- **Job:** joins a honey extractor's leg to its thin drum, so that the leg comes off by hand. Each leg has two, one at the drum's foot and one higher up; one part must serve both places.
- **Drum:** outer radius 300 mm, stainless wall 0.6 mm.
- **Leg:** a channel, 36 mm wide inside. The inner face of its web is 316.5 mm from the drum's axis, and its flanges reach in to 304.5 mm.
- **Bolt:** M8, radial, ending 302.5 mm from the drum's axis. It screws into a weld nut with a 10.5 mm pilot, 14 mm across flats and 6.5 mm high.
- **Obstacle:** at the lower place the drum's seam stands out to radius 304 mm, from 7 to 11.6 mm above the bolt's axis. The drum ends at 7 mm.
- **Load:** 180 N down, 100 N in or out.
- **Surroundings:** honey and rinse water.
- **Quantity:** 9,000 a year.

The mount has to bridge 16.5 mm between a curved wall and a flat web, and leave room for a nut and the bolt's end. A hat section does this in one strip of 1.5 mm 304, which welds to the drum and doesn't rust.

The hat is 24 mm wide, so it fits between the leg's flanges and takes the nut inside. Its feet spread to 44 mm and lean 3.25° to lie tangent on the drum for spot welding.

At the lower place the bolt sits below the drum's foot. The part is therefore 55 mm long with the hole 11 mm from one end, and the feet and side walls are cut back over the first 25 mm. That clears the seam by about 2.5 mm and leaves 30 mm of foot to weld. Turned end for end, the same part serves above.

At 9,000 a year a progressive die pays: pilot, notch, bend, cut off. The part is tumbled, and passivated after welding.

The part in FreeCAD (millimetres):

```python
"""Leg mount. A hat section, cut back to pass the drum's seam.

Drawn as it sits at the lower place: x counts outward from the inner face of the leg's web,
316.5 mm from the drum's axis, and z counts up from the bolt's axis.
"""

from math import asin, cos, degrees, radians, sin, tan

import FreeCAD as App
import Part
from FreeCAD import Vector

DRUM_R = 300
LEG_R = 318.5
LEG_T = 2
MOUNT_W, MOUNT_SPAN, MOUNT_L, MOUNT_T, MOUNT_HOLE, MOUNT_NOTCH, NUT_PILOT = 24, 44, 55, 1.5, 11, (10, 25), 10.5
MOUNT_LEAN = degrees(asin((MOUNT_W + MOUNT_SPAN) / 4 / DRUM_R))


def mount_foot(y, t=MOUNT_T):
    """A point on the mount's foot, which lies tangent on the drum, at a height t above the drum."""
    return (DRUM_R + t) / cos(radians(MOUNT_LEAN)) - abs(y) * tan(radians(MOUNT_LEAN)) - LEG_R + LEG_T, y


half = [(0, MOUNT_W / 2), mount_foot(MOUNT_W / 2), mount_foot(MOUNT_SPAN / 2)]
tip_x, tip_y = half[-1]
half += [
    (tip_x - MOUNT_T * cos(radians(MOUNT_LEAN)), tip_y - MOUNT_T * sin(radians(MOUNT_LEAN))),
    mount_foot(MOUNT_W / 2 - MOUNT_T, 0),
    (-MOUNT_T, MOUNT_W / 2 - MOUNT_T),
]

outline = half + [(x, -y) for x, y in half[::-1]]
wire = Part.makePolygon([Vector(x, y, -MOUNT_HOLE) for x, y in outline + outline[:1]])
p = Part.Face(wire).extrude(Vector(0, 0, MOUNT_L))

# The bends: inside radius MOUNT_T, outside radius 2 * MOUNT_T
for (x, y), k in [(half[0], 2), (half[1], 1), (half[4], 2), (half[5], 1)]:
    for side in (1, -1):
        corner = Vector(x, side * y, MOUNT_L / 2 - MOUNT_HOLE)
        edge = min(p.Edges, key=lambda e: e.CenterOfMass.distanceToPoint(corner))
        p = p.makeFillet(k * MOUNT_T, [edge])

notch = Part.makeBox(
    20, 2 * MOUNT_SPAN, MOUNT_NOTCH[1], Vector(-MOUNT_NOTCH[0] - 20, -MOUNT_SPAN, -MOUNT_HOLE)
)
pilot = Part.makeCylinder(NUT_PILOT / 2, 10, Vector(-5, 0, 0), Vector(1, 0, 0))

result = p.cut(notch).cut(pilot)
Part.show(result)
```
